Upper half of a round indoor robot that a dog may step on; 50,000 a year. Datum: floor under mid-axle, y rearward, z up, mm.

- Lower shell: seam radius 86.5 about y 13.5, at z 22 (nose), 104 (sides), 49 (tail); rebate radius 85.5.
- Food lid: 90 x 100 opening at (0, 18.5, 106), rising 7° rearward; 22 wide hinge to y 78.2.
- Face: 50 across at (0, -57.4, 62), facing 30° up. Button: 9.4 at (0, -39.3, 90.8). Rear camera: 17 at (0, 92.6, 82). Both cameras look 15° up. Tail sockets (x, z): USB (0, 62.2), switch (-14.5, 63.2), card (16, 61.8), lights (-22, 61.4).
- Fixing points, reached from below: lower shell (±47, 68, 68), (±23, -33, 73), (±73, 13.5, 100.5); food bowl (±34.8, -23.1, 81), (±37.4, 57.4, 93), 100 N each; cameras (±27.5, -42.2, 61.4), (±27.5, 69.1, 82); socket board (±30, 84, 60.6), which has two notches in its rear edge, 1.3 wide, at x ±25.6 from y 88.3 rearward.

All fixing points are reached from below, so the outside can stay free of screws. It is moulded in ABS with a 2 mm wall and parted along the saddle seam, where the mould line disappears into the joint.

Fourteen bosses, 5.4 mm across with 2.1 mm pilots, take 2.6 mm screws; two smaller ones take the socket board. The larger bosses' pilots run up to the shell's inner face, which avoids a thick lump behind the visible surface. The two smaller ones' pilots are 14 mm deep and end about 7 mm short of it: the solid root, nearly 5 mm thick, may leave a sink mark above the sockets. These pilots must be cored up to the inner face too. Ribs tie the rear shell bosses and the board's bosses to the wall.

A lip of 85.35 mm radius enters the 85.5 mm rebate. It is 2 mm high, falling to 0.9 mm at the nose, and its chamfered end leads it in. A collar 5.5 mm deep stiffens the edge of the food opening.

The face, button and camera windows are cut along each camera's axis. The tail's socket windows all face straight back, so one slide forms them. A small flat at the tail takes the gate.

The part in FreeCAD (millimetres):

```python
"""Top shell."""

import math
import FreeCAD as App
import Part
from FreeCAD import Vector

WALL = 2.0
RIB_DRAFT = 0.75
RIB = 1.2
GAP = 0.3
BOSS_D = 5.4
PILOT_D = 2.1
SMALL_BOSS_D = 4.4
SMALL_PILOT_D = 1.6
LEAD_IN = 0.45  # chamfer of the lip
BODY_Y, BODY_R = 13.5, 86.5
ROW_STEP = 12
TOP_ROWS = [
    (52.5, 92, 64, 75.5, 81, 54.5, 85, 34, 86, 22, 19.5),
    (51.5, 93, 63, 78.5, 78, 60.5, 83, 42.5, 86, 32, 27),
    (50, 95.5, 60, 83.5, 71, 70, 78, 57, 85.5, 51.5, 44),
    (48.5, 96.5, 55.5, 88.5, 64.5, 79.5, 76.5, 73.5, 85, 70, 63.5),
    (48.5, 98, 53.5, 89.5, 61, 86, 75, 88, 84, 88, 81),
    (48, 98.5, 51.5, 92, 60, 96.5, 74, 100, 83, 101.5, 94.5),
    (48, 99.5, 51, 97.5, 59, 102.5, 73, 108, 82, 111, 103.5),
    (48.5, 102, 52, 102, 60, 106.5, 73, 112, 81.5, 114.5, 104.5),
    (49, 103.5, 53, 103.5, 60.5, 107, 73, 111.5, 81, 114, 103),
    (50, 105.5, 55.5, 103, 63.5, 104.5, 74, 107.5, 81.5, 108.5, 94),
    (52, 106, 58.5, 102, 65.5, 95.5, 74, 94.5, 82, 93.5, 80.5),
    (55, 106.5, 64, 101, 72, 90, 77, 80, 83, 76, 66.5),
    (59, 107, 69, 99, 77.5, 85, 81, 72, 84, 65, 57.5),
    (61, 107.5, 72, 97, 80, 81, 82.5, 66.5, 85, 58.5, 52),
    (62.5, 107.5, 73, 96, 81, 78.5, 83.5, 63.5, 85.5, 55, 49.5),
    (63, 107.5, 73.5, 95.5, 81.5, 78, 84, 62.5, 85.5, 54, 49),
]
CREASE_BLEND = 2.2
LIP_H = 2.0
LIP_IN_R = 84.4
LIP_OUT_R = 85.35
LIP_ROWS = [(0.8,), (1.2,), *[(LIP_H,)] * (len(TOP_ROWS) - 2)]
SHELL_SCREWS = [(47, 68, 68), (23, -33, 73), (73, BODY_Y, 100.5)]
TAIL_GATE_W, TAIL_GATE_H = 7, 1.3  # upright flat at the tail, where the top shell's gate is cut
LID_Y, LID_Z, LID_RAKE = 18.5, 106, 7
OPENING_A, OPENING_B, COLLAR_H, COLLAR_T = 45, 50, 5.5, 1.5
LID_A = OPENING_A - GAP
LID_B = OPENING_B - GAP
HINGE_V = 52.1
HINGE_W = -6.4
HINGE_L = 22
EDGE_RELIEF = 0.8
BOWL_EARS = [(42, 81), (134, 93)]  # angle from the nose, height of the ear's top
EAR_REACH = 7
LENS_Y, LENS_Z, LENS_RISE = -65.7, 61.4, 15
FACE_Y, FACE_Z, FACE_RISE, FACE_R = -57.4, 62, 30, 25
BUTTON_V = 35.2
BUTTON_W = -17.9
BUTTON_D = 9.4
BUTTON_TILT = 24
CARRIER_EAR_U, CARRIER_EAR_BACK = 27.5, 23.5
REAR_LENS_Y, REAR_LENS_Z, REAR_BEZEL_D = 92.6, 82, 17
BOARD_T = 1.6
PORT_Y, PORT_Z, PORT_SCREW_X, PORT_EDGE_R = 84, 59, 30, 81
PORT_KEY_X, PORT_KEY_Y, PORT_KEY_T = 25.6, 4.6, 1  # two ribs of the shell enter notches in the board's edge
PORTS = {"USB": (0, 13, 7, 1.6), "switch": (-14.5, 7.5, 3.6, 2.6), "card": (16, 15, 5, 1.2), "charge lights": (-22, 3.6, 2, 0.8)}
SIDES = (-1, 1)


def sin(degrees):
    return math.sin(math.radians(degrees))


def cos(degrees):
    return math.cos(math.radians(degrees))


def tan(degrees):
    return math.tan(math.radians(degrees))


def tilt(degrees):
    return App.Rotation(Vector(1, 0, 0), degrees)


def turned(degrees):
    return App.Rotation(Vector(0, 0, 1), degrees)


LID_SHUT = App.Placement(Vector(0, LID_Y, LID_Z), tilt(LID_RAKE))
HINGE = LID_SHUT.multVec(Vector(0, HINGE_V, HINGE_W))
FEEDER = App.Placement(Vector(0, LID_Y, 0), App.Rotation())
FRONT = App.Placement(Vector(0, LENS_Y, LENS_Z), tilt(90 - LENS_RISE))
REAR = App.Placement(Vector(0, REAR_LENS_Y, REAR_LENS_Z), turned(180) * tilt(90 - LENS_RISE))
FACE_RIM = FRONT.inverse() * App.Placement(Vector(0, FACE_Y, FACE_Z), tilt(90 - FACE_RISE))
BUTTON_SEAT = App.Placement(Vector(0, BUTTON_V, BUTTON_W), tilt(-BUTTON_TILT))
LEVEL = App.Placement(Vector(0, 0, 0), tilt(LENS_RISE - 90))  # the floor's directions, as a camera carrier sees them


def post(x, y, foot, tip, d, draft=RIB_DRAFT):
    """A boss, or the hole that a core pin leaves: d across at its tip, wider toward its foot."""
    height = abs(tip - foot)
    return Part.makeCone(d / 2 + height * tan(draft), d / 2, height, Vector(x, y, foot), Vector(0, 0, tip - foot))


def rectangle(length, width, r=0.0):
    """A wire centred on the origin, its corners rounded to r."""
    a, b = length / 2 - r, width / 2 - r
    corners = [(a, b, 0), (-a, b, 90), (-a, -b, 180), (a, -b, 270)]
    if not r:
        points = [Vector(x, y, 0) for x, y, _ in corners]
        return Part.makePolygon(points + points[:1])
    arcs = [Part.Arc(*[Vector(x + r * cos(start + t), y + r * sin(start + t), 0) for t in (0, 45, 90)]) for x, y, start in corners]
    lines = [Part.LineSegment(p.EndPoint, q.StartPoint) for p, q in zip(arcs, arcs[1:] + arcs[:1])]
    return Part.Wire([curve.toShape() for pair in zip(arcs, lines) for curve in pair])


def pad(x, y, foot, tip, length, width, r=0.0, turn=0.0):
    """A rib, block or pocket: length by width at its tip, wider toward its foot."""
    ends = []
    for z, more in ((foot, abs(tip - foot) * tan(RIB_DRAFT)), (tip, 0)):
        end = rectangle(length + 2 * more, width + 2 * more, r + more if r else 0.0)
        end.Placement = App.Placement(Vector(x, y, z), turned(turn))
        ends.append(end)
    return Part.makeLoft(ends, True, True)


def pilot(x, y, mouth, floor, d=PILOT_D):
    """The cored hole of a thread-forming screw, d across in the middle of its grip, with its lead-in."""
    way = 1 if floor > mouth else -1
    return [post(x, y, mouth, floor, d - 2 * (abs(floor - mouth) - 1.5 * d) * tan(RIB_DRAFT)),
            post(x, y, mouth, mouth + 0.3 * way, d, 45)]


def row_at(rows, angle):
    """The rows, blended smoothly round the body and mirrored about its middle plane."""
    i, t = divmod(angle / ROW_STEP, 1)
    weights = ((1 - t) ** 3, 3 * t ** 3 - 6 * t * t + 4, -3 * t ** 3 + 3 * t * t + 3 * t + 1, t ** 3)
    last = len(rows) - 1
    near = [rows[last - abs((int(i) + k) % (2 * last) - last)] for k in (-1, 0, 1, 2)]
    return [sum(w * v for w, v in zip(weights, column)) / 6 for column in zip(*near)]


def along(guides, t):
    """The point at t (0 to 1) of the cubic spline that six guide points steer."""
    knots, span = (0, 0, 0, 0, 1 / 3, 2 / 3, 1, 1, 1, 1), min(int(3 * t), 2)
    points = list(guides[span:span + 4])
    for depth in (1, 2, 3):
        for j in range(3, depth - 1, -1):
            share = (t - knots[span + j]) / (knots[span + j + 4 - depth] - knots[span + j])
            points[j] = points[j - 1] * (1 - share) + points[j] * share
    return points[3]


def reach(guides, passed):
    """Where along the spline a condition begins to hold."""
    low, high = 0.0, 1.0
    for _ in range(30):
        low, high = (low, (low + high) / 2) if passed(along(guides, (low + high) / 2)) else ((low + high) / 2, high)
    return low


def opening(angle, more=0.0, w=0.0):
    """Radius and height of the lid opening's edge, widened by more and raised by w. Section points are complex: radius + height j."""
    squash, shift = ((OPENING_A + more) / (OPENING_B + more) / cos(LID_RAKE)) ** 2, BODY_Y - LID_Y
    a, b = sin(angle) ** 2 + squash * cos(angle) ** 2, squash * shift * cos(angle)
    r = (b + math.sqrt(b * b - a * (squash * shift ** 2 - (OPENING_A + more) ** 2))) / a
    return complex(r, LID_Z + (shift - r * cos(angle)) * tan(LID_RAKE) + w)


def seam_z(angle):
    return row_at(TOP_ROWS, angle)[10]


def lip_h(angle):
    return row_at(LIP_ROWS, angle)[0]


def guides(angle):
    """Guide points of the top shell's section, from the lid opening over the crease to the seam."""
    row = row_at(TOP_ROWS, angle)
    return [opening(angle), *(complex(*row[k:k + 2]) for k in range(0, 10, 2)), complex(BODY_R, row[10] + GAP / 2)]


def inner_guides(angle):
    """The same, one wall further in."""
    here, before, after = guides(angle), guides(angle - 1), guides(angle + 1)

    def inward(k, a, b):
        normal = (here[b] - here[a]) / abs(here[b] - here[a]) * -1j
        twist = ((after[k] - before[k]) * normal.conjugate()).real / (here[k].real * math.radians(2))
        return normal, WALL * math.hypot(1, twist)

    steps = [inward(k, max(k - 1, 0), min(k + 1, 5)) for k in range(6)]
    points = [p + normal * depth for p, (normal, depth) in zip(here, steps)]
    (top, top_depth), (band, band_depth) = steps[5], inward(5, 5, 6)
    corner = top * band.conjugate()
    points[5] -= top * 1j * (band_depth - top_depth * corner.real) * max(corner.imag, 0) / max(corner.imag ** 2, 0.5)
    return points


def ceiling(x, y):
    """Height of the top shell's inner face."""
    inner = inner_guides(math.degrees(math.atan2(abs(x), BODY_Y - y)))
    return along(inner, reach(inner, lambda p: p.real > math.hypot(x, y - BODY_Y))).imag


def top_outside(angle):
    """Section of the top shell's outside, patch by patch: opening, crown, blend at the crease, band."""
    *crown, seam = guides(angle)
    crease = crown[5]
    blend = min(CREASE_BLEND, 0.4 * abs(seam - crease))
    end = reach(crown, lambda p: abs(p - crease) < blend)
    a, b = along(crown, end), crease + (seam - crease) / abs(seam - crease) * blend
    return [[opening(angle, -0.06, -COLLAR_H), crown[0]], [along(crown, end * k / 14) for k in range(15)], bend(a, crease, b), [b, seam]]


def top_inside(angle):
    """Section of its inside: collar, crown, band, inner face of the lip."""
    inner, z = inner_guides(angle), seam_z(angle)
    collar = opening(angle, COLLAR_T, -COLLAR_H)
    start = reach(inner, lambda p: p.real > collar.real + 0.1)
    crown = [along(inner, start + (1 - start) * k / 14) for k in range(15)]
    root = complex(LIP_IN_R, z + GAP / 2)
    return [[collar, crown[0]], crown, [crown[-1], root], [root, complex(LIP_IN_R + 0.04, z - lip_h(angle))]]


def top_lip(angle):
    """From the seam inward: land, outer face, lead-in and end of the lip."""
    z, end = seam_z(angle), seam_z(angle) - lip_h(angle)
    return chain(complex(BODY_R, z + GAP / 2), complex(LIP_OUT_R + 0.04, z + GAP / 2), complex(LIP_OUT_R, end + 1.5 * LEAD_IN),
                 complex(LIP_OUT_R - LEAD_IN, end), complex(LIP_IN_R + 0.04, end))


def bend(start, corner, end):
    """Points of the parabola that rounds a corner."""
    return [start * (1 - t) ** 2 + corner * 2 * t * (1 - t) + end * t * t for t in (0, 0.2, 0.4, 0.6, 0.8, 1)]


def chain(*points):
    return [list(pair) for pair in zip(points, points[1:])]


def closed(patches, *points):
    """The section, carried on through further points."""
    return patches + chain(patches[-1][-1], *points)


def lofted(section):
    """The solid whose sections round the body's axis are these; its first and last rings are flat, and capped."""
    angles = range(180, 540, 6)

    def ring(points):
        curve = Part.BSplineCurve()
        curve.interpolate(Points=[Vector(p.real * sin(a), BODY_Y - p.real * cos(a), p.imag) for a, p in zip(angles, points)],
                          PeriodicFlag=True, Parameters=[float(i) for i in range(len(angles) + 1)])
        return Part.Wire([curve.toShape()])

    sections = [section(a) for a in angles]
    patches = [[ring(points) for points in zip(*patch)] for patch in zip(*sections)]
    faces = [Part.Face(patches[0][0])]
    for rings in patches:
        faces += Part.makeLoft(rings, False, len(rings) == 2, False, 8).Faces
    faces.append(Part.Face(patches[-1][-1]))
    skin = Part.makeCompound(faces)
    skin.sewShape()
    solid = Part.makeSolid(skin.Shells[0])
    if not solid.isValid():
        solid.fix(1e-7, 1e-7, 1e-7)
    return solid


def both(points):
    return [(side * x, *rest) for x, *rest in points for side in SIDES]


def bowl_ear(angle):
    """Where an ear leaves the bowl's rim: origin on the rim's edge, x pointing outward."""
    facing = math.degrees(math.atan2(-cos(angle) / LID_B / cos(LID_RAKE), sin(angle) / LID_A))
    return App.Placement(Vector(LID_A * sin(angle), -LID_B * cos(LID_RAKE) * cos(angle), 0), turned(facing))


def carrier_screws(frame):
    return [tuple((frame * LEVEL).multVec(Vector(side * CARRIER_EAR_U, CARRIER_EAR_BACK, 0))) for side in SIDES]


BOWL_SCREWS = [tuple((FEEDER * bowl_ear(side * angle)).multVec(Vector(EAR_REACH, 0, z))) for angle, z in BOWL_EARS for side in SIDES]
PORT_SCREWS = both([(PORT_SCREW_X, PORT_Y, PORT_Z + BOARD_T)])
HINGE_BACK = 7.2


def top_bosses():
    """Screw bosses that hang from the top shell, the larger ones cored up to its wall; their ribs, and two keys for the socket board"""
    bosses, holes = [], []
    for x, y, z in both(SHELL_SCREWS) + BOWL_SCREWS + carrier_screws(FRONT) + carrier_screws(REAR):
        bosses.append(post(x, y, ceiling(x, y) + 12, z, BOSS_D))
        holes += pilot(x, y, z, ceiling(x, y) - 0.3)
    for x, y, z in PORT_SCREWS:
        bosses.append(post(x, y, ceiling(x, y) + 12, z, SMALL_BOSS_D))
        holes += pilot(x, y, z, z + 14, SMALL_PILOT_D)
    for x, y, z in both(SHELL_SCREWS[:1]) + PORT_SCREWS:
        angle = math.degrees(math.atan2(x, BODY_Y - y))
        bosses.append(pad(x + 8 * sin(angle), y - 8 * cos(angle), ceiling(x, y) + 8, max(z, seam_z(angle)) + 2, RIB, 12.6, turn=angle))
    for x, y in both([(PORT_KEY_X, PORT_Y + PORT_KEY_Y)]):
        bosses.append(pad(x, y + 6, ceiling(x, y) + 8, PORT_Z - 0.5, PORT_KEY_T, 12, 0.4))
    return bosses[0].multiFuse(bosses[1:]).removeSplitter().cut(holes)


def hinge_notch():
    return pad(0, HINGE.y + HINGE_BACK + GAP - 8, HINGE.z - 16, HINGE.z + 8, HINGE_L + 2 * GAP, 16, 0.5)


def edge_relief():
    """Shaved off the opening's rear edge, which the lid's edge swings over"""
    points = [(LID_B - 10, 0.1), (LID_B + 3, 0.1 - 1.4 * EDGE_RELIEF), (LID_B + 3, 3), (LID_B - 10, 3)]
    profile = Part.makePolygon([Vector(-LID_A * 2 / 3, y, z) for y, z in points + points[:1]])
    return Part.Face(profile).extrude(Vector(LID_A * 4 / 3, 0, 0)).transformed(LID_SHUT.toMatrix())


def window(frame, seat, r, depth):
    """An opening along a camera's axis, round on its seat."""
    face = Part.Face(Part.Wire([Part.makeCircle(r)]))
    face.Placement = frame * App.Placement(Vector(0, 0, -depth), App.Rotation()) * seat
    return face.extrude(frame.Rotation.multVec(Vector(0, 0, 16)))


def face_window():
    return window(FRONT, FACE_RIM, FACE_R + 0.15, 4.5)


def button_window():
    return window(FRONT, BUTTON_SEAT, BUTTON_D / 2 + 0.25, 3.5)


def rear_window():
    return window(REAR, App.Placement(), REAR_BEZEL_D / 2 + 0.2, 5)


def port_windows():
    windows = []
    for x, width, height, above in PORTS.values():
        face = Part.Face(rectangle(width, height, height / 3))
        face.Placement = App.Placement(Vector(x, BODY_Y + PORT_EDGE_R - 5, PORT_Z + BOARD_T + above), tilt(90))
        windows.append(face.extrude(Vector(0, 50, 0)))
    return Part.makeCompound(windows)


room = lofted(lambda a: closed(top_inside(a), complex(LIP_IN_R + 0.04, seam_z(a) - 6), complex(LIP_IN_R, -5)))
room = room.cut(top_bosses())

shell = lofted(lambda a: chain(opening(a, -0.2, -COLLAR_H - 3), top_outside(a)[0][0])
               + closed(top_outside(a) + top_lip(a), complex(LIP_IN_R - 2, 0)))
tail_gate = Part.makeBox(TAIL_GATE_W, 1, TAIL_GATE_H - GAP / 2, Vector(-TAIL_GATE_W / 2, BODY_Y + BODY_R - 1, seam_z(180) + GAP))
shell = shell.fuse(tail_gate).removeSplitter()
shell = shell.cut(room)
for tool in (hinge_notch(), edge_relief(), face_window(), button_window(), rear_window(), port_windows()):
    shell = shell.cut(tool)

result = shell
Part.show(result)
```
